This is the centre of a drone's two-nozzle spray bar. Liquid enters from above and leaves left and right.

Datum: where the bar's axis (y) crosses the upright axis (z).
- Above: a split sleeve of 12 mm bore ends at z = 13 and grips 14 mm of this part. Inside it, a hose of 8 × 5.5 mm must be held by a crimped ferrule.
- Left and right: a pipe begins at y = ±19. Its mouth has a seal groove 14.3 mm across and 2.8 mm long, then a guide that narrows evenly from 11.4 to 11.0 mm over the next 20 mm. O-rings are 11 × 2. An M3 screw at y = ±15, z = −11.5 pins each pipe, whose 3 mm tab lies against the plane x = 0: on its +x side at y = 15, on its −x side at y = −15.
- Below: a bleed valve, M16 × 1.5 and 9 mm long, seals on a flat ring of 21 mm at z = −22.

It passes 2 L/min and must hold 7 bar of farm chemicals. 1,200 a year.

Four connections in one pressure-tight body call for a moulding, here in glass-filled nylon. The mould parts through all four mouths. A parting line across a seal would leak, so slides form the side spigots and the valve's seat. The barb's crest is an undercut, so the barb keeps its parting line, which must be trimmed flush before the hose goes on.

Each spigot is 11.3 mm under its O-ring. In a 14.3 mm groove that leaves 1.5 mm for a 2 mm cord: a squeeze of a quarter. The spigot runs 17.5 mm into the pipe to guide it, and a 16 mm collar shuts the groove. At 7 bar the pipe is pushed off with 0.7 × π/4 × 14.3² = 112 N, which a lug 3 mm thick takes through the M3 screw.

The top is a 12.06 mm plug for the sleeve, then a collar and barb for hose and ferrule. At its narrowest the passage is 3.2 mm, so 2 L/min runs at about 4 m/s, a small loss.

The M16 thread is tapped after moulding.

The part in CadQuery (millimetres):

```python
"""Spray tee."""

import math
import cadquery as cq

PITCH = {3: 0.5, 4: 0.7, 5: 0.8, 6: 1.0, 8: 1.25, 12: 1.0, 16: 1.5, 18: 1.5}      # fine from M12 on
EAR_Z = -32
STEM_L = 112
STEM_BORE = 12
BAR_Z = -157
BAR_SCREW = (15, -11.5)
JOINT_AT = 19
JOINT_NECK = 13
JOINT_COLLAR = 16
BAR_SPIGOT = 11.3
BAR_GUIDE = 17.5
BAR_DRAFT = 0.5
GLAND_L = 2.8
TAB_T = 3
TAB_END = 3.7
TAB_HOLE = 3.1
SPIGOT_L, BARB_L, COLLAR_D, COLLAR_L, BARB_CREST = 14, 15, 9, 3, 8              # barb for hose 8 x 5.5; the ferrule is crimped on the collar and behind the crest
VALVE_Z, VALVE_D, VALVE_BODY_R = -22, 16, 10.5
VALVE_THREAD_L = 9


def tan(a):
    return math.tan(math.radians(a))


def lathe(plane, profile):
    """Revolves corners (radius, height) about the plane's y axis."""
    return cq.Workplane(plane).polyline(profile).close().revolve(360, (0, 0, 0), (0, 1, 0))


def tap_drill(d, depth):
    """Diameter and full depth of the drilling under a thread."""
    return round(d - PITCH[d], 1), depth + 2.5 * PITCH[d]


TEE_NECK = EAR_Z - STEM_L - BAR_Z
BARB_TOP = TEE_NECK + SPIGOT_L + BARB_L
SPIGOT_TIP = JOINT_AT + BAR_GUIDE
SPIGOT_BORE = [(0, 0), (3, 0), (3.35, SPIGOT_TIP), (0, SPIGOT_TIP)]


def spigot_r(run):
    """So far from its collar; it has its full size under the O-ring."""
    return BAR_SPIGOT / 2 - (run - GLAND_L / 2) * tan(BAR_DRAFT)


def make_branch(foot):
    """A neck with a collar that shuts the pipe's seal groove, a spigot, and below them a lug for the screw that pins the pipe on."""
    y, z = BAR_SCREW
    neck = lathe("XY", [
        (0, 0), (JOINT_NECK / 2, 0), (JOINT_NECK / 2, JOINT_AT - 4), (JOINT_COLLAR / 2, JOINT_AT - 2.5),
        (JOINT_COLLAR / 2, JOINT_AT), (spigot_r(0), JOINT_AT), (spigot_r(BAR_GUIDE - 1.5), SPIGOT_TIP - 1.5),
        (spigot_r(BAR_GUIDE) - 0.5, SPIGOT_TIP), (0, SPIGOT_TIP),
    ])
    end = y + TAB_END
    lug = (
        cq.Workplane("ZY")
        .moveTo(-4, 6)
        .lineTo(-4, end)
        .lineTo(foot + 2, end)
        .tangentArcPoint((foot, end - 2), relative=False)
        .lineTo(foot, 6)
        .close()
        .extrude(TAB_T, taper=1)
    )
    screw_hole = cq.Workplane("ZY").center(z, y).circle(TAB_HOLE / 2).extrude(TAB_T)
    return neck.union(lug).cut(screw_hole)


def make_spray_tee():
    spigot, root = STEM_BORE / 2 + 0.03, TEE_NECK + SPIGOT_L
    body = (
        cq.Workplane("XZ")
        .polyline([
            (0, VALVE_Z), (VALVE_BODY_R, VALVE_Z), (VALVE_BODY_R, -7), (8.4, -2), (8.4, TEE_NECK),
            (spigot, TEE_NECK), (spigot, root - 1), (spigot - 0.6, root),
            (COLLAR_D / 2, root), (COLLAR_D / 2, root + COLLAR_L),
        ])
        .lineTo(3.5, root + COLLAR_L)
        .tangentArcPoint((3, root + COLLAR_L + 0.5), relative=False)
        .lineTo(3, root + BARB_CREST)
        .lineTo(3.5, root + BARB_CREST)
        .lineTo(2.7, BARB_TOP)
        .lineTo(0, BARB_TOP)
        .close()
        .revolve(360, (0, 0, 0), (0, 1, 0))
    )
    branch = make_branch(VALVE_Z)
    tee = body.union(branch).union(branch.rotate((0, 0, 0), (0, 0, 1), 180))

    # The passages up and down
    step = root - 3
    passage = lathe("XZ", [
        (0, VALVE_Z), (7.1, VALVE_Z), (6.9, -8.5), (5.15, -4), (5, 9), (3.62, 11), (3.5, step),
        (1.6, step), (1.75, BARB_TOP), (0, BARB_TOP),
    ])
    bore = lathe("XY", SPIGOT_BORE)
    tee = tee.cut(passage).cut(bore).cut(bore.rotate((0, 0, 0), (0, 0, 1), 180))

    core, full = tap_drill(VALVE_D, VALVE_THREAD_L)
    thread = lathe("XZ", [
        (0, 0), (VALVE_D / 2, 0), (VALVE_D / 2, VALVE_THREAD_L), (core / 2, VALVE_THREAD_L),
        (core / 2, full), (0, full + core / 2 / tan(59)),
    ])
    return tee.cut(thread.translate((0, 0, VALVE_Z)))


result = make_spray_tee()
```
